Where a robot's arm leaves the torso, a ring of screw heads and a turning gap lie open between the arm's root and the drive that swings it. This part closes them off from fingers and from view. It turns with the arm. The arm's root is a disc 118 mm in diameter and 6 mm thick that stands 4 to 10 mm in front of the drive's output face, with eight M3 threads round its rim at mid-thickness. The drive itself stands still: 116 mm in diameter, with its screw heads 8 to 13 mm behind the output face. The torso's cover begins 40 mm behind that face. There is no load beyond a knock or a hand's grip, and twenty pieces a year are enough.

A plain tube does this job. It is fixed to the turning disc and reaches back over the standing drive without touching it. I turn it from 6061 with a 118.1 mm bore, so it slides over the disc with 0.05 mm all round and centres itself. Over the drive that leaves about 1 mm of air, too little for a finger.

It is 40 mm long. The front edge is flush with the disc, and the rear edge ends 30 mm behind the output face, well past the screw heads and still 10 mm short of the torso's cover.

The wall is just under 2 mm, so the outside is a round 122 mm. Eight radial holes, 3 mm from the front edge, meet the threads in the disc. Button-head screws keep the outside low.

CAD program (build123d, mm):

```python
"""Shoulder cuff. In the frame of the pitch drive, whose screws it covers."""

import math
from collections import namedtuple
from functools import partial
from types import SimpleNamespace
from build123d import *

SHOULDER_ROOT = 100
LEAD = 0.4  # lead-in chamfer of seats and spigots
WAY = {"x": Vector(1, 0, 0), "y": Vector(0, 1, 0), "z": Vector(0, 0, 1)}
PITCH = {2: 0.4, 2.5: 0.45, 3: 0.5, 4: 0.7, 5: 0.8, 6: 1, 8: 1.25}
CLEARANCE = {2: 2.4, 2.5: 2.9, 3: 3.4, 4: 4.5, 5: 5.5, 6: 6.6, 8: 9}
COUNTERBORE = {"ISO4762": {2: 4.4, 2.5: 5.2, 3: 6.5, 4: 7.6, 5: 9.5, 6: 11, 8: 14}, "ISO7380": {3: 6.5, 4: 8, 5: 10.5, 6: 11.5, 8: 15}}


def across(axis, w):
    """The sketch plane square to an axis at w. Its coordinates are (y, z), (x, z) or (x, y)."""
    return {"x": Plane.YZ.offset(w), "y": Plane.XZ.offset(-w), "z": Plane.XY.offset(w)}[axis]


def shape(points, r=0):
    """A polygon with corners of radius r; a third number gives a corner its own radius."""
    corners = []
    for a, b, c in zip([points[-1], *points[:-1]], points, [*points[1:], points[0]]):
        at, radius = Vector(*b[:2]), b[2] if len(b) > 2 else r
        back, on = Vector(*a[:2]) - at, Vector(*c[:2]) - at
        half = math.radians(back.get_angle(on)) / 2
        if not radius or half > 1.5707:
            corners.append((at,))
            continue
        run = min(radius / math.tan(half), 0.48 * back.length, 0.48 * on.length)
        crown = at + (back.normalized() + on.normalized()).normalized() * (run * math.tan(half) * (1 / math.sin(half) - 1))
        corners.append((at + back.normalized() * run, crown, at + on.normalized() * run))
    return closed(corners)


def closed(corners):
    edges = []
    for this, following in zip(corners, [*corners[1:], corners[0]]):
        edges += [Edge.make_three_point_arc(*this)] if len(this) == 3 else []
        edges.append(Edge.make_line(this[-1], following[0]))
    return Face(Wire(edges))


def disc(d, u=0, v=0):
    return Face(Wire.make_circle(d / 2, Plane((u, v, 0))))


def circle_of(count, pcd, start=0, u=0, v=0):
    turns = [math.radians(start + 360 * k / count) for k in range(count)]
    return [(u + pcd / 2 * math.cos(t), v + pcd / 2 * math.sin(t)) for t in turns]


def pad(axis, w0, w1, *sketches, mode=Mode.ADD, at=Location()):
    """Extrudes sketches along an axis from w0 to w1."""
    way = (Rot(*at.orientation) * Pos(WAY[axis])).position
    extrude([s.moved(at * across(axis, min(w0, w1)).location) for s in sketches], amount=abs(w1 - w0), dir=way, mode=mode)


pocket = partial(pad, mode=Mode.SUBTRACT)


def chamfered(profile):
    """(radius, place) points of a turned profile that is given as (diameter, place) or (diameter, place, chamfer)."""
    points = [Vector(p[0] / 2, p[1]) for p in profile]
    out = []
    for k, (p, at) in enumerate(zip(profile, points)):
        out += [at + (points[n % len(points)] - at).normalized() * p[2] for n in (k - 1, k + 1)] if len(p) > 2 else [at]
    return [(p.X, p.Y) for p in out]


def turned(profile, axis="z", u=0, v=0, mode=Mode.ADD, at=Location()):
    """Revolves a profile about an axis through (u, v)."""
    place = at * Plane(across(axis, 0).from_local_coords((u, v)), z_dir=WAY[axis]).location
    revolve(shape(chamfered(profile)).moved(place * Plane.XZ.location), Axis.Z.located(place), mode=mode)


def bored(axis, mouth, floor, d, u=0, v=0, at=Location()):
    """A bore with a lead-in at its mouth."""
    turned([(0, mouth), (d + 2 * LEAD, mouth), (d, mouth + math.copysign(LEAD, floor - mouth)), (d, floor), (0, floor)], axis, u, v, Mode.SUBTRACT, at)


def spigot(axis, root, tip, d, at=Location()):
    """A spigot or journal with a lead-in at its tip."""
    turned([(0, root), (d, root), (d, tip, LEAD), (0, tip)], axis, at=at)


def sleeve(bore, d, w0, w1, edge=0, mouth=0):
    """The profile of a plain ring, with chamfers outside and in the bore."""
    outer, inner = ((size,) if size else () for size in (edge, mouth))
    return [(bore, w0, *inner), (d, w0, *outer), (d, w1, *outer), (bore, w1, *inner)]


class Bolts(namedtuple("Bolts", "d length way head grip spots kind", defaults=["ISO4762"])):
    """A set of screws that point along way ("-x"), bear at the coordinate head and pass grip before their thread."""

    def places(self):
        ahead = WAY[self.way[1]] * (1 if self.way[0] == "+" else -1)
        return [Plane(across(self.way[1], self.head).from_local_coords(spot), z_dir=-ahead).location for spot in self.spots]

    def opposite(self):
        return self._replace(way=("+" if self.way[0] == "-" else "-") + self.way[1], head=-self.head)


def drilled(bolts, profile, at):
    hole = Solid.revolve(shape(chamfered(profile)).moved(Plane.XZ.location), 360, Axis.Z)
    add([hole.moved(at * place) for place in bolts.places()], mode=Mode.SUBTRACT)


def clear(bolts, sink=0, at=Location()):
    """Clearance holes for a set of screws, with counterbores sink deep."""
    d, wide = CLEARANCE[bolts.d], COUNTERBORE[bolts.kind][bolts.d]
    drilled(bolts, [(0, -bolts.grip), (d, -bolts.grip), (d, 0), *([(wide, 0), (wide, sink)] if sink else []), (0, sink)], at)


def tap(bolts, through=0, at=Location()):
    """Tapped holes for a set of screws: blind, with their core hole, or through a wall of that thickness."""
    d, p, mouth = bolts.d, PITCH[bolts.d], -bolts.grip
    end = mouth - through if through else -bolts.length - 2 * p
    floor = [(0, end)] if through else [(d - p, end), (d - p, end - 2 * p), (0, end - 2 * p)]
    drilled(bolts, [(0, mouth), (d, mouth), (d, end), *floor], at)


def dowel_holes(pins, past=0, at=Location(), play=None):
    """Dowels are laid out like screws. These are their sliding holes along the grip; a blind one goes past the dowel's end."""
    drilled(pins, sleeve(0, pins.d + (play or SEAT), -pins.grip, past), at)


Roller = namedtuple("Roller", "bore od width pitch roller kn grams")
Motor = namedtuple("Motor", "od stack ends gap bore lead torque grams ridge", defaults=[0])  # ridge: how far a stop stands into the rotor's bore
Gears = namedtuple("Gears", "size ratio torque od width teeth pcd screw count shaft cup boss grams stages", defaults=[None])  # width: what the housings clamp of the ring
Stages = namedtuple("Stages", "output input rim collar pin bore")  # both face widths; the ring between its lugs, and its collar; the planets' hollow pins
Boss = namedtuple("Boss", "d thick bore pcd screw dowels", defaults=[None])
Cap = namedtuple("Cap", "size od high room bridge pin lead_y lead_wide lead_slot window")  # bridge: what the transistors cover of the board; window: half width and inner edge
Socket = namedtuple("Socket", "size kind wide long high x mouth plug pins grams")  # x: from the board's middle; plug: how far it stands out; pins: x from the socket's middle, y from its mouth, hole
Driver = namedtuple("Driver", "name inlet outlet fuse")  # a driver board; fuse: amperes, before an outlet that is smaller than the inlet
ROLLERS = {25: Roller(25, 41, 8, 32.7, 3, 3.83, (29, 21)), 30: Roller(30, 55, 10, 42.1, 3.8, 8.36, (71, 49)), 40: Roller(40, 65, 10, 52, 3.8, 10.6, (93, 67)),
           50: Roller(50, 80, 13, 64.3, 4.9, 20.9, (157, 113)), 70: Roller(70, 100, 13, 84.2, 4.9, 27.7, (200, 150))}
MOTORS = {40: Motor(40, 8, 3.5, 25.5, 17, 1, 0.1, (60, 22)), 70: Motor(70, 10, 5, 51, 40, 1.8, 0.75, (193, 72)), 85: Motor(85, 13, 5.5, 63, 51, 1.8, 1.4, (334, 112), 1),
          100: Motor(100, 15, 6, 75, 62, 1.8, 2.4, (507, 179), 1), 150: Motor(150, 14, 5, 116, 104, 2.6, 5, (930, 253), 1)}
BALLS = {"686": (6, 13, 5), "6800": (10, 19, 5), "6801": (12, 21, 5), "6802": (15, 24, 5), "6805": (25, 37, 7)}
XT30 = Socket("large", "XT30 (2+2), keyed, 500 V 15 A, 30 A for a minute", 14, 12, 5.4, 7.7, 37, 15, [(-4.3, -10, 2), (0.7, -10, 2), (4.6, -11, 0.8), (4.6, -9, 0.8)], 2)
XT60 = Socket("heavy", "XT60 (2+2), keyed, 500 V 30 A, 60 A for a minute", 20, 12, 8.2, 9.2, 35.5, 16, [(-5.8, -9.5, 2.8), (1.4, -9.5, 2.8), (7.2, -10.5, 0.8), (7.2, -8.5, 0.8)], 4)
LARGE_CAP = Cap("large", 80, 8, 67, (-18, 18, -17.8, -3), 2, 30, 12, 4.4, (20.2, 22.5))
LARGE = Driver("large", XT30, XT30, 0)
HEAVY = Driver("heavy", XT60, XT30._replace(x=XT60.x), 15)
SEAT = 0.02
SLIDE = 0.05
EASY = 0.15
DOWEL_PLAY = 0.03  # of the dowels that stand far apart and carry load, on the largest drives' outputs
NOSE_FLANGE = 3
PILOT = 2
CAP_SCREW = 2.5
BRAKE_HIGH = 9
BRAKE_PCD = 48
STAGE_PLATE = 2
STAGE_GAP = 0.5
ENCODER_ROOM = 3.5
STOCK_LENGTHS = (4, 5, 6, 8, 10, 12, 14, 16, 18, 20, 22, 25, 30, 35, 40, 45, 50, 55, 60)


def screws(d, way, head, grip, most, spots, kind="ISO4762"):
    """The longest stock screws that engage no more than most."""
    return Bolts(d, max(n for n in STOCK_LENGTHS if n <= grip + most + 1e-6), way, head, grip, spots, kind)


def drive_size(name, od, nose, face, lip, seat, roller, motor, balls, gears, mount, out, dowels, pilot, rating, cap=LARGE_CAP, driver=LARGE, brake=False,
               hollow=0, lead_y=0, wall=5, wall_boss=0, ring_dowel=0, square=0):
    """One size of drive. Its output face is z = 0 and its body lies below; the depths follow from the parts.
    wall: between gears and motor; wall_boss thickens it inside the winding. square: the size across four flats, with the screws in the corners."""
    m = SimpleNamespace(**locals())
    m.roller, m.motor, m.ball, m.wave = ROLLERS[roller], MOTORS[motor], BALLS[balls], bool(gears.boss)
    m.barrel = m.motor.od + 10
    m.z_split, m.z_roller = -seat - NOSE_FLANGE, -lip - m.roller.width
    m.z_ring = m.z_roller - PILOT - gears.cup
    m.z_wall = m.z_ring - gears.width
    m.z_well = m.z_wall if m.wave else m.z_ring - gears.stages.output - STAGE_PLATE - gears.stages.input - 2 * STAGE_GAP  # where the gears end
    m.back = PILOT - m.z_wall  # depth of the gear housing's rear face
    m.z_floor, m.z_boss, m.z_hub = m.z_wall - wall, m.z_wall - wall - wall_boss, m.z_well - wall
    m.z_stack = m.z_floor - 1 - m.motor.ends
    m.z_shield = m.z_stack - m.motor.stack - m.motor.ends - 1
    m.z_rim, m.z_back = m.z_shield - PILOT, m.z_shield - 4  # the motor housing's rim, and the rear face of the shield's flange
    m.z_board = m.z_shield - (BRAKE_HIGH + 3 if brake else 2) - ENCODER_ROOM
    m.long = cap.high - m.z_board
    m.spigot = hollow or gears.od
    m.seal = face + 2 * (lip - 1)
    m.free = 0 if m.wave else lip + PILOT  # a link's screws pass the flange of a planetary drive and hold in its carrier
    m.bite = 1.6 * out[0] if m.wave else m.roller.width - PILOT
    m.mount_spots, m.out_spots = circle_of(mount[2], mount[1], 180 / mount[2]), circle_of(6, out[1], 30)
    if square:
        m.mount_spots = [spot for turn in (-9, 9) for spot in circle_of(mount[2] // 2, mount[1], 45 + turn)]
    m.out_threads = Bolts(out[0], m.free + m.bite, "-z", 0, m.free, m.out_spots)
    m.out_dowels = Bolts(dowels[0], dowels[1], "-z", dowels[2], dowels[2], circle_of(2, dowels[3]))
    m.nose_bolts = Bolts(CAP_SCREW, 8, "-z", -seat, NOSE_FLANGE, circle_of(2, mount[1], 45 if square else 0))  # they keep the drive shut, and their heads clock it in a collar
    ring_bite = wall + wall_boss + 0.5 if wall_boss else min(wall - 0.5, 1.6 * gears.screw)
    top = m.z_split if hollow else m.z_roller  # heads and dowels stay below it; button heads leave a planetary drive floors of 2.5 to 4.5
    head = m.z_ring + 2 if m.wave else m.z_wall - ring_bite + screws(gears.screw, "-z", 0, top - 0.6 * gears.screw - m.z_wall, ring_bite, []).length
    m.ring_bolts = screws(gears.screw, "-z", head, head - m.z_wall, ring_bite, circle_of(gears.count, gears.pcd, 30 * m.wave), "ISO4762" if m.wave else "ISO7380")
    in_ring = 12 - min(6, top - m.z_ring - 0.5)
    m.ring_dowels = ring_dowel and Bolts(ring_dowel, 12, "+z", m.z_ring - in_ring, in_ring, [spot for s in (1, -1) for spot in circle_of(2, gears.pcd, s * (45 if square else 15))])
    if m.wave:
        boss = gears.boss
        m.cup_bolts = screws(boss.screw, "+z", m.z_roller - PILOT - boss.thick, boss.thick + 2 * PILOT, 1.7 * boss.screw, circle_of(6, boss.pcd))
    m.cup_dowels = m.wave and boss.dowels and m.cup_bolts._replace(d=boss.dowels[0], length=boss.dowels[1], spots=circle_of(2, boss.dowels[2], 90))
    m.one_cap = cap.od == m.barrel  # the cap's screws hold the end shield too
    sunk = -m.long + CAP_SCREW + 0.5
    m.cap_bolts = screws(CAP_SCREW, "+z", sunk, (m.z_rim if m.one_cap else m.z_board) - sunk, 6.5, circle_of(4, cap.od - 5.5, 45))
    m.shield_bolts = screws(CAP_SCREW, "+z", m.z_back, m.z_rim - m.z_back, 5, circle_of(4, m.barrel - 5, 45))
    m.brake_bolts = Bolts(CAP_SCREW, 12, "+z", m.z_shield - 3 - BRAKE_HIGH, BRAKE_HIGH, circle_of(2, BRAKE_PCD))
    return m


W25 = drive_size("W25", 116, 88, 62, 6, 13, 50, 85, "6801", Gears(25, 100, 87, 85, 10, 63.5, 75, 4, 12, 11, 22, Boss(40, 5, 20, 30, 6, (4, 16, 28)), (210, 84, 126)), (5, 105, 6), (6, 40), (4, 10, 4, 44), 20, (87, 204, 180), brake=True, wall=7, ring_dowel=4)
W32 = drive_size("W32", 132, 108, 80, 6, 13, 70, 100, "6801", Gears(32, 160, 178, 110, 14, 81.3, 100, 4, 12, 11, 28, Boss(52, 5, 26, 40, 6, (6, 20, 40)), (450, 170, 270)), (5, 121, 8), (6, 58), (6, 20, 7, 58), 30, (178, 320, 120),
                 brake=True, wall=10, ring_dowel=4, square=116)
P150 = drive_size("P150", 160, 108, 80, 6, 13, 70, 150, "6802", Gears(116, 25, 200, 116, 18, 95, 109.5, 4, 12, 10, 2, None, (336, 860, 22), Stages(15, 3.5, 104, 101, 20, 16)),
                  (6, 134, 8), (8, 54), (6, 20, 5, 54), 30, (118, 396, 336), driver=HEAVY, hollow=154, lead_y=66, wall_boss=2, ring_dowel=4)
SCREW_HEADS = {"ISO4762": {2: (3.8, 1.5), 2.5: (4.5, 2), 3: (5.5, 2.5), 4: (7, 3), 5: (8.5, 4), 6: (10, 5), 8: (13, 6)}, "ISO7380": {3: (5.7, 2), 4: (7.6, 2.5), 5: (9.5, 3), 6: (10.5, 4), 8: (14, 5)}}


def heading(place, way):
    vector = WAY[way[1]] * (1 if way[0] == "+" else -1) if isinstance(way, str) else Vector(way).normalized()
    return [round(c, 7) for c in (place * Pos(vector)).position - place.position]


class Seat:
    """Where a drive sits in a link: its output face is at that point and looks that way, and its plug lies toward plug."""

    def __init__(self, m, way, at, plug, grip, kind="ISO4762"):
        z, y = Vector(heading(Location(), way)), Vector(heading(Location(), plug))
        self.m, self.place, d = m, Plane(at, x_dir=y.cross(z), z_dir=z).location, m.mount[0]
        self.out = screws(m.out[0], "-z", grip, grip + m.free, m.bite, m.out_spots, kind)  # the driven link, grip thick, onto the output
        self.rear = screws(d, "-z", -m.seat, m.back - m.seat, 2 * d, m.mount_spots)  # through the gear housing into a link behind it
        if m.wave:  # through the gear housing into a link round the nose
            self.front = screws(d, "+z", -m.back, m.back - m.seat, m.seat - 1, m.mount_spots)
        else:  # through a link round the nose into the gear housing
            self.front = screws(d, "-z", -1 - d, -1 - d - m.z_split, 8, m.mount_spots)

    def hub(self, sink=0, at=None, past=0.6):
        """Spigot, screw holes and dowel holes of the driven link; those go past the dowels' ends."""
        at = self.place if at is None else at
        spigot("z", 0, -PILOT, self.m.pilot - SLIDE, at)
        clear(self.out, sink, at)
        dowel_holes(self.m.out_dowels, past, at, DOWEL_PLAY if self.m in (W32, P150) else SEAT)

    def nose(self):
        """The bore for the nose, and two holes for the heads that clock it."""
        bored("z", -self.m.seat, -1, self.m.nose, at=self.place)
        pocket("z", -self.m.seat, -1, *(disc(SCREW_HEADS["ISO4762"][CAP_SCREW][0] + 0.2, *spot) for spot in self.m.nose_bolts.spots), at=self.place)

    def collar(self, under=0):
        """Bore and screw holes of a link round the nose."""
        self.nose()
        if self.m.wave:
            tap(self.front, self.m.seat - 1, self.place)
        else:
            clear(self.front, self.m.mount[0] + under, self.place)

    def cradle(self, through=0):
        """Bore and tapped holes of a link round the motor."""
        bored("z", -self.m.back, -self.m.long - 1, self.m.barrel + EASY, at=self.place)
        tap(self.rear, through, self.place)


ROOT_D = 118
ROOT_X = 10 - SHOULDER_ROOT
SHOULDER_PITCH = Seat(W25, "+x", (-SHOULDER_ROOT, 0, 0), "-z", 3.5)
CUFF_D = 122
CUFF_LONG = 40
CUFF_BOLT, CUFF_TURNS = Bolts(3, 8, "-z", CUFF_D / 2, (CUFF_D - ROOT_D) / 2, [(ROOT_X - 3, 0)], "ISO7380"), [Rot(22.5 + 45 * k, 0, 0) for k in range(8)]

top = ROOT_X + SHOULDER_ROOT
with BuildPart() as cuff:
    turned(sleeve(ROOT_D + 2 * SLIDE, CUFF_D, top, top - CUFF_LONG, LEAD, LEAD))
    for turn in CUFF_TURNS:
        clear(CUFF_BOLT, at=SHOULDER_PITCH.place.inverse() * turn)

result = cuff.part
```
